We need the back and side walls of a generator's electrical enclosure, 3,000 a year, for use in rain to IP23.

Datum: the centre of the back's outer face; x to the user's right, y up, z towards the user. Separate roof and floor plates, 1.2 mm thick, close a height of 424.5 mm. Their 14 mm flanges lap outside the walls and are 270.2 mm apart inside.

A front panel seats at z = 110, held by 4.2 mm tapping screws at x = ±125, y = 0 and ±172.

A 5.5 kg inverter, 224 × 190 × 80 mm, bolts to the back with four M6 at x = ±100, y = -50 and -160. Its terminals begin at y = -10. Two fans blow 640 W of heat off it through panel inlets of 11,400 mm². That air must get out.

A 16 mm cable loom enters the back at (-48, 172), with live parts in front of it. An M6 earth stud goes at (-105, 20).

One strip of 1.2 mm DC01 makes all three walls. It is laser cut, folded into a C 270 mm wide and 110 mm deep, and its front edges turn inward as 19.6 mm lips. The panel's screws cut their threads in 3.2 mm holes there.

The strip is 418.7 mm high. That leaves 2.9 mm at each end, so it stays clear of the inside bends of roof and floor, which are spot welded along their laps.

Each side has twelve slots of 80 × 6 mm. Together they open 11,300 mm², about as much as the inlets, so the outlet does not throttle the fans. Their top edge is at y = -32, which is 22 mm below the lowest terminal. At 6 mm wide they also keep fingers out.

The loom's hole is 25 mm. It takes a grommet that the loom nearly fills, so no finger reaches the live parts. The box is powder coated.

The part in FreeCAD (millimetres):

```python
"""Switch box."""

import FreeCAD as App
import Part
from FreeCAD import Vector

TUBE = 25
SILL_Z = 115
RAIL_Z = 552
SHEET = 1.2
REAR_H = RAIL_Z - SILL_Z - TUBE / 2
SWITCH_W = 270
SWITCH_L = 110
LOOM_AT = (-48, 172)
LOOM_HOLE = 25
PANEL_SCREWS = (250, 172)
BOND_AT = (-105, 20)
INVERTER_UP = -105
INVERTER_BOLTS = (200, 110)
SLOT_W = 6


def grid(dx, dy):
    """The four corners of a hole pattern."""
    return [(sx * dx / 2, sy * dy / 2) for sx in (-1, 1) for sy in (-1, 1)]


def pair(pitch):
    return [(-pitch / 2, 0), (pitch / 2, 0)]


def panel_screws():
    return [(x, k * PANEL_SCREWS[1]) for x, _ in pair(PANEL_SCREWS[0]) for k in (-1, 0, 1)]


def rounded_box(width, length, height, z, radius):
    """Box centred in x and y, standing on z, its edges along y rounded."""
    box = Part.makeBox(width, length, height, Vector(-width / 2, -length / 2, z))
    edges = [e for e in box.Edges if abs(e.tangentAt(e.FirstParameter).y) > 0.99]
    return box.makeFillet(radius, edges)


def vent(y, z, slot_l):
    """Upright slot through both side walls."""
    x = -SWITCH_W / 2
    r = SLOT_W / 2
    h = slot_l / 2 - r
    a = Vector(x, y - r, z - h)
    b = Vector(x, y + r, z - h)
    c = Vector(x, y + r, z + h)
    d = Vector(x, y - r, z + h)
    wire = Part.Wire([
        Part.Arc(a, Vector(x, y, z - h - r), b).toShape(),
        Part.LineSegment(b, c).toShape(),
        Part.Arc(c, Vector(x, y, z + h + r), d).toShape(),
        Part.LineSegment(d, a).toShape(),
    ])
    return Part.Face(wire).extrude(Vector(SWITCH_W, 0, 0))


length = REAR_H - 4 * SHEET - 1
lip = 19 + SHEET / 2

# sheet bent with an inside radius of one thickness
inside = rounded_box(SWITCH_W - 2 * SHEET, length, SWITCH_L - 2 * SHEET, SHEET, SHEET)
opening = Part.makeBox(
    SWITCH_W - 2 * lip,
    length,
    4 * SHEET,
    Vector(-SWITCH_W / 2 + lip, -length / 2, SWITCH_L - 2 * SHEET),
)

# warm air leaves beside the potted inverter, 22 and more below the lowest terminal
vents = [vent(INVERTER_UP - 7 + (i - 5.5) * 14, SWITCH_L / 2, 80) for i in range(12)]

holes = [Part.makeCylinder(LOOM_HOLE / 2, SHEET, Vector(*LOOM_AT, 0))]
for x, y in [BOND_AT] + [(u, v + INVERTER_UP) for u, v in grid(*INVERTER_BOLTS)]:
    holes.append(Part.makeCylinder(6.6 / 2, SHEET, Vector(x, y, 0)))
for x, y in panel_screws():
    holes.append(Part.makeCylinder(3.2 / 2, 2 * SHEET, Vector(x, y, SWITCH_L - 2 * SHEET)))

result = rounded_box(SWITCH_W, length, SWITCH_L, 0, 2 * SHEET)
result = result.cut(inside).cut(opening)
result = result.cut(holes + vents)

Part.show(result)
```
